A robot gripper closes when a motor turns this screw and draws a nut toward itself. Heights are from the bearing face nearest the nut, positive toward the nut.

- Nut: bronze, 18 mm long, threaded to suit, M6 at most. Its ends travel between +3.9 and +41.1 mm, where the palm closes the space.
- Bearing: double row, 6 × 17 × 9 mm, from −9 to 0. It takes push and pull.
- Rotor hub: 6.03 mm bore from −9 to −20, with a through keyway for a 2 × 2 × 8 key. Its nose bears on the bearing's inner ring, and the hub must be drawn tight against it. Behind it is a 14 mm wide pocket.
- The screw may reach to −28 mm.
- Full grip pulls the nut with 1,125 N.
- The grip must hold without current, even if friction falls to 0.05.
- The motor gives 0.42 N m, and more for a moment.

Yearly need: 3,000.

Holding without current decides the thread. M6 × 1 rises at 3.4° and lets go just above a friction of 0.05. M6 × 0.75 rises at 2.5° and holds down to about 0.04. At a friction of 0.1 its efficiency is 27%, so full grip takes 1,125 × 0.75 / (2π × 0.27) = 0.5 N m, for a moment.

I turn it from 42CrMo4 and grind the journal to 6.006 mm, a light press fit in the bearing. A 9 mm collar, 2 mm thick, rests on the bearing. At the other end an M5 thread takes a nut, which draws hub, bearing ring and collar into one stack. The grip pulls the screw away from the motor, so it cannot buckle. The M5 thread is the weakest section: 1,125 N on 14.2 mm² is 79 MPa, besides the nut's own tension.

A keyway 1.2 mm deep drives the screw. The lead thread ends at +39.5, inside the palm; with the fingers open, 16 of the nut's 18 mm are still engaged.

CAD program (build123d, mm):

```python
"""Lead screw. z runs toward the bronze nut; the brief's zero, the bearing face nearest that nut, is at z = 32.5 here."""

from functools import cache
from build123d import *

EDGE = 0.3  # lead-in chamfers
SCREW_D = 6
SCREW_FOOT = 6.5
SCREW_TOP = 72
SCREW_COLLAR_D = 9
SCREW_COLLAR_Z = 34.5
SCREW_FIT = 0.006
SCREW_BEARING = (6, 17, 9)
SCREW_BEARING_Z = 23.5
NUT_M = 5
NUT_Z = 12.5
KEY_W = 2
KEY_L = 8
KEY_Z = 19
KEY_SEAT = 1.2
X = Vector(1, 0, 0)
Z = Vector(0, 0, 1)


def chamfered(*outline):
    """A half section of (radius, z) corners; a third number chamfers that corner."""
    points = []
    for k, corner in enumerate(outline):
        here = Vector(corner[:2])
        sides = (outline[k - 1], outline[(k + 1) % len(outline)])
        points += [tuple(here + (Vector(s[:2]) - here).normalized() * corner[2])[:2] for s in sides] if len(corner) > 2 else [corner]
    return points


def turned(outline, rounds=()):
    """The half section revolved about z; rounds lists (corner, radius)."""
    with BuildPart() as body:
        with BuildSketch(Plane.XZ) as half:
            Polygon(*outline, align=None)
            for corner, radius in rounds:
                fillet(half.vertices().sort_by_distance((*outline[corner], 0))[0], radius)
        revolve(axis=Axis.Z)
    return body.part


def lead_screw_outline(stock=0):
    """From below: the M5 nut's thread, the seat of hub and bearing, the collar, the lead thread"""
    end, journal, collar, r = NUT_M / 2, (SCREW_BEARING[0] + SCREW_FIT) / 2 + stock, SCREW_COLLAR_D / 2, SCREW_D / 2
    step, shoulder = NUT_Z + 1.5, SCREW_BEARING_Z + SCREW_BEARING[2]
    return chamfered(
        (0, SCREW_FOOT), (end, SCREW_FOOT, 0.5), (end, step), (journal, step, EDGE), (journal, shoulder), (collar, shoulder),
        (collar, SCREW_COLLAR_Z, 0.2), (r, SCREW_COLLAR_Z), (r, SCREW_TOP, 0.5), (0, SCREW_TOP),
    )


KEY_FLOOR = Plane((SCREW_BEARING[0] / 2 - KEY_SEAT, 0, KEY_Z), x_dir=Z, z_dir=X)


@cache
def make_key():
    with BuildPart() as key:
        with BuildSketch():
            SlotOverall(KEY_L, KEY_W)
        extrude(amount=KEY_W)
    return key.part


@cache
def make_lead_screw():
    with BuildPart() as screw:
        add(turned(lead_screw_outline()), rotation=(0, 0, 180))
        with Locations(KEY_FLOOR):
            add(make_key(), mode=Mode.SUBTRACT)
    return screw.part


result = make_lead_screw()
```
